This strip is the track on which a conveyor chain's rollers run, under 100 kg of spread load at 4.6 m/min.

Datum: the floor of its aluminium channel, and the channel's idler end; y runs toward the drive.

- Channel: 35 wide, 15 high under its lips, 25 open at the top, 1,496 long.
- Rollers: underside at height 20.65, between link plates 7.95 apart whose lower edges are at 18.6.
- Idler teeth: 7.2 wide, 96 across the tips, axis at y −52.1 and height −20. The axis can come 14.5 closer.
- Drive teeth: the same size, axis at y 1,548.1.
- An 8 mm steel pin crosses the channel at y 17.9, height 6, and must take the drag of 196 N toward the drive.
- M3 screw tips enter from both sides at y −1.5, height 5, about 5 deep.

It must also run without lubricant, from 5 to 40 °C. Yearly need: 600.

Dry running under steel rollers suits UHMW-PE, and the constant section suits an extruded profile with milled ends.

The rollers touch a central rib 7 wide and 20.65 high, which leaves almost 0.5 to each link plate. The deck is 34.2 wide and 14.2 high, so it slides in with 0.8 of play. It is hollowed from below to 4 mm walls.

At the idler end a fork 10 wide and 17 long lets the teeth pass. The rib ramps down 2.5 over 15 mm at the drive end. At the idler end the fork leaves the upper 10 mm or so of the same ramp, so rollers climb on gently.

The cross pin's 8.2 hole goes through both walls and the rib: 196 N / (8 × 15 mm²) = 1.6 MPa. The side holes are 3.6 wide and go right through the 4 mm walls, so the screw tips end in the hollows.

The strip is 1,500 long and anchored at the idler end only. From 20 to 40 °C it outgrows the aluminium by about 5 mm. Its free end has some 12 mm before the drive teeth.

CAD program (FreeCAD, mm):

```python
"""Top wear strip. y = 0 is its own idler end, 7.5 outside the channel's; z = 0 is the channel's floor."""

import FreeCAD as App
import Part
from FreeCAD import Vector

PITCH = 12.7
LINKS = 274
TEETH = 22
RUN_LINKS = (LINKS - TEETH) // 2
AXIS_Y = RUN_LINKS * PITCH / 2
RAIL_W = 40
RAIL_H = 100
RAIL_L = 1496
RAIL_WALL = 2.5
TOP_LIP = 3
TOP_FLOOR_Z = 82
CHANNEL_W = RAIL_W - 2 * RAIL_WALL
STRIP_L = 1500  # pinned at the idler end, free to grow toward the drive
STRIP_PIN_AT = 6
STRIP_PIN_HOLE = (3.6, 6.5)
STRIP_FORK = (10, 17)
STRIP_PLAY = 0.8
STRIP_W = CHANNEL_W - STRIP_PLAY
STRIP_WALL = 4
STRIP_CORNER_R = 1
STRIP_ROOT_R = 2
RIB_RAMP = (15, 2.5)
RIB_W = 7
RIB_H = 20.65
STRIP_SCREW_Y = RAIL_L / 2 + 3 / 2 - AXIS_Y  # from the idler's axis; the M3 shanks touch the channel's end
STRIP_SCREW_ZS = (6, 87)
CROSS_HOLE_D = 8.2
CROSS_PIN_Y = -70
CROSS_PIN_Z = 88
STRIP_ANCHOR_AT = (STRIP_PIN_AT + STRIP_SCREW_Y - CROSS_PIN_Y, CROSS_PIN_Z - TOP_FLOOR_Z)


def long_edges(shape):
    return [e for e in shape.Edges if e.BoundBox.YLength > STRIP_L - 1]


def rounded_bar(x, z, width, height, radius):
    """A bar as long as the strip, centred on x, with its long edges rounded."""
    bar = Part.makeBox(width, STRIP_L, height, Vector(x - width / 2, 0, z))
    return bar.makeFillet(radius, long_edges(bar))


def strip_ramps(start, top, run, drop):
    """The lead-in at both ends of a wear strip's running face."""
    ramps = []
    for points in (
        ((start, top - drop), (start + run, top), (start, top)),
        ((STRIP_L - run, top), (STRIP_L, top - drop), (STRIP_L, top)),
    ):
        corners = [Vector(-RIB_W / 2, y, z) for y, z in points]
        face = Part.Face(Part.makePolygon(corners + corners[:1]))
        ramps.append(face.extrude(Vector(RIB_W, 0, 0)))
    return ramps


def strip_pins(z):
    return [(Vector(side * STRIP_W / 2, STRIP_PIN_AT, z), Vector(-side, 0, 0)) for side in (-1, 1)]


# The chain's rollers run on the rib; the fork clears the idler's teeth
deck = RAIL_H - TOP_LIP - TOP_FLOOR_Z - STRIP_PLAY
hollow = (STRIP_W - RIB_W) / 2 - STRIP_WALL
fork_w, fork_l = STRIP_FORK
hole_d, hole_depth = STRIP_PIN_HOLE

strip = rounded_bar(0, 0, STRIP_W, deck, STRIP_CORNER_R)
rib = Part.makeBox(RIB_W, STRIP_L, RIB_H, Vector(-RIB_W / 2, 0, 0))
strip = strip.fuse(rib).removeSplitter()
rib_roots = [
    e for e in long_edges(strip)
    if abs(abs(e.CenterOfMass.x) - RIB_W / 2) < 0.01 and abs(e.CenterOfMass.z - deck) < 0.01
]
strip = strip.makeFillet(STRIP_CORNER_R, rib_roots)
for side in (-1, 1):
    x = side * (RIB_W + hollow) / 2
    height = deck - STRIP_WALL
    strip = strip.cut(rounded_bar(x, -height, hollow, 2 * height, STRIP_ROOT_R))

fork_end = fork_l - fork_w / 2
fork = Part.makeBox(fork_w, fork_end, RIB_H, Vector(-fork_w / 2, 0, 0))
fork = fork.fuse(Part.makeCylinder(fork_w / 2, RIB_H, Vector(0, fork_end, 0))).removeSplitter()
strip = strip.cut(fork)

for ramp in strip_ramps(fork_end, RIB_H, *RIB_RAMP):
    strip = strip.cut(ramp)

for point, direction in strip_pins(STRIP_SCREW_ZS[1] - TOP_FLOOR_Z):
    strip = strip.cut(Part.makeCylinder(hole_d / 2, hole_depth, point, direction))

# The cross pin takes the chain's drag on both walls and the rib
cross_hole = Part.makeCylinder(
    CROSS_HOLE_D / 2, STRIP_W + 2, Vector(-STRIP_W / 2 - 1, *STRIP_ANCHOR_AT), Vector(1, 0, 0)
)
strip = strip.cut(cross_hole)

result = strip.removeSplitter()
Part.show(result)
```
